- One of two facing latches that hold a drone's slide-in battery; finger and thumb squeeze both to release it. 4,000 a year.
- Datum: the battery's middle plane, and the top of its case's rim. Sizes in mm.
- Aircraft wall: inner face 28.2 out, with a window 11.6 long, from 5.6 to 8.6 below the rim.
- Case wall: inner face 26.7 out, notched from the rim to 8.8 below, 12.3 long at the rim and 11.4 at the notch's floor. The rim is 1.2 thick and reaches 29.5 out.
- Lid: a slot 16.4 long over the rim, open to 2.1 above it. Inside, two guide ribs stand 6.2 apart, and a third rib lies 6.75 above the rim. The cells' sides are 23 out. The cells may swell, so over them the room starts 2.6 above the rim.
- Spring between the latches: 4 outside, 3.2 bore, 12 long, 2 N, its axis 4.6 above the rim.
- Travel 1.8 inward. In a knock the battery pulls with 16 N on each latch.
- Must work with gloves, dry and dusty.

The latch slides on plastic without grease, so it is acetal, injection moulded in one piece: button, leg, hook and stem. All sections lie in one plane, so the mould parts at mid-width, and button, leg, hook and stem draft away from there by 0.6 degrees in both halves. A straight stem would scrape along the steel as it leaves the mould; the draft takes only 0.03 mm off each of its sides at the edges.

The hook reaches 29.3 mm out and catches the wall by 1.1 mm. After 1.8 mm of travel it clears by 0.7 mm. The 16 N act 2.8 mm from the middle of the leg, which is 11 x 1.3 mm there, and bend it with about 15 MPa, low for acetal.

The button is 16 mm wide, more than the case's notch, so it rides on the rim and cannot drop in. Its face overlaps the rim's edge, which stops the travel; pressed home, it still stands about 2 mm proud as a grip. The leg's tail runs down behind the case wall, below the notch, and stops the latch from leaving outward.

The stem, 5.6 mm wide, runs between the guide ribs. A 2.4 mm pin on its end centres the spring.

The model, in build123d:

```python
"""Battery latch. Button, leg, hook and stem; its own z lies across them, fore and aft.
x counts from the battery's middle plane; y points up, and the top of the case's rim lies at y = 4.2.
The button is wider than the leg's notch and rides on the case's rim over its whole travel, while the lid's rib holds the stem down."""

import math
from build123d import *

WALL = 1.2
SEAM = 3
DECK = -26
DECK_TOP = DECK + WALL
WAIST = 29.5
CELL = (46, 80, 6.8)
PACK_LOW, PACK_TOP, PACK_WALL = DECK_TOP + 0.3, SEAM + WALL, 1.1
CELL_LOW = PACK_LOW + PACK_WALL
SHIELD_T = 0.5
CELL_ROOF = CELL_LOW + 4 * CELL[2] + SHIELD_T + 2.5      # the cells may swell by 9% before they meet anything
LATCH_W = 11
LATCH_TRAVEL = 1.8
LATCH_STEM = 6
LATCH_Z = CELL_ROOF + 2
HOOK_Z = (-4.2, -1.5)
HOOK_X, LATCH_TAIL = 29.3, -6.5      # the hook catches by 1.1; the tail stops on the case's wall
BUTTON_W, BUTTON_T, BUTTON_Z = 16, 2, (SEAM + 0.2, 8.4)      # pressed home, it still stands 2 proud for the fingers to lift by


def outline(plan, plane=Plane.XY, inset=0.0, least=0.4):
    """The closed line through a plan's corners (anticlockwise), rounded by their radii and drawn in by inset; no radius falls under least."""
    corners, ends = [Vector(x, y) for x, y, _ in plan], []
    for k, (p, (_, _, r)) in enumerate(zip(corners, plan)):
        a, b = (p - corners[k - 1]).normalized(), (corners[(k + 1) % len(plan)] - p).normalized()
        turn = math.atan2(a.cross(b).Z, a.dot(b))
        inward = Vector(-a.Y - b.Y, a.X + b.X).normalized()
        p, way = p + inward * (inset / math.cos(turn / 2)), math.copysign(1, turn)
        r = max(r - way * inset, least) if r else 0
        run = r * abs(math.tan(turn / 2))
        ends.append([plane.from_local_coords(q) for q in (p - a * run, p + inward * (way * r * (1 / math.cos(turn / 2) - 1)), p + b * run)])
    edges = []
    for k, (first, middle, last) in enumerate(ends):
        if plan[k][2]:
            edges.append(Edge.make_three_point_arc(first, middle, last))
        edges.append(Edge.make_line(last, ends[(k + 1) % len(plan)][0]))
    return Wire(edges)


def tub(plan, *levels, at=Plane.XY, least=0.4):
    """A drafted solid of that plan, through levels of (height, inset)."""
    return Solid.make_loft([outline(plan, at.offset(z), inset, least) for z, inset in levels], ruled=True)


def peg(spot, root, tip, d, draft=1.0, at=Plane.XY):
    """A boss or a cored hole, of diameter d at its tip and wider at its root."""
    base = Plane(at.from_local_coords((*spot, root)), x_dir=at.x_dir, z_dir=at.z_dir * (tip - root))
    if not draft:
        return Solid.make_cylinder(d / 2, abs(tip - root), base)
    return Solid.make_cone(d / 2 + abs(tip - root) * math.tan(math.radians(draft)), d / 2, abs(tip - root), base)


def pin(spot, z0, z1, d, at=Plane.XY):
    return peg(spot, z0, z1, d, 0, at)


STEM_Z = CELL_ROOF, CELL_ROOF + 4      # the latch's stem, under a rib of the lid
LEG_X = 25.3, 26.6      # the latch's leg, between the cells and the wall

low, top, pad = PACK_TOP + 0.03, PACK_TOP + 1.9, WAIST + LATCH_TRAVEL - 0.05
leg = [(LEG_X[0], LATCH_TAIL, 0), (LEG_X[1], LATCH_TAIL, 0), (LEG_X[1], HOOK_Z[0], 0), (27.9, HOOK_Z[0], 0),
       (HOOK_X, HOOK_Z[1] - 0.6, 0), (HOOK_X, HOOK_Z[1], 0), (LEG_X[1], HOOK_Z[1], 0), (LEG_X[1], top + 0.9, 0), (LEG_X[0], top + 0.9, 0)]
button = [(LEG_X[0] + 0.4, low, 0), (pad, low, 0), (pad, BUTTON_Z[0], 0), (pad + BUTTON_T - 0.6, BUTTON_Z[0], 0), (pad + BUTTON_T - 0.6, BUTTON_Z[1] - 2.2, 0),
          (pad + BUTTON_T, BUTTON_Z[1] - 1.6, 0), (pad + BUTTON_T, BUTTON_Z[1], 0.5), (pad, BUTTON_Z[1], 0), (pad, top, 0), (LEG_X[0] + 0.4, top, 0)]
stem = [(LATCH_STEM, STEM_Z[0], 0), (LEG_X[0] - 0.5, STEM_Z[0], 0), (LEG_X[0] + 0.2, top - 0.6, 0), (LEG_X[1] - 0.2, top - 0.6, 0), (LEG_X[1] - 0.2, top + 1.1, 0),
        (LATCH_STEM + 9, STEM_Z[1], 0), (LATCH_STEM, STEM_Z[1], 0)]
with BuildPart() as part:
    add([tub(section, (-w / 2, w / 200), (0, 0), (w / 2, w / 200)) for section, w in ((leg, LATCH_W), (button, BUTTON_W), (stem, 5.6))])
    add(pin((0, LATCH_Z), LATCH_STEM - 3, LATCH_STEM + 1, 2.4, Plane((0, 0, 0), x_dir=(0, 0, -1), z_dir=(1, 0, 0))))

result = part.part
```
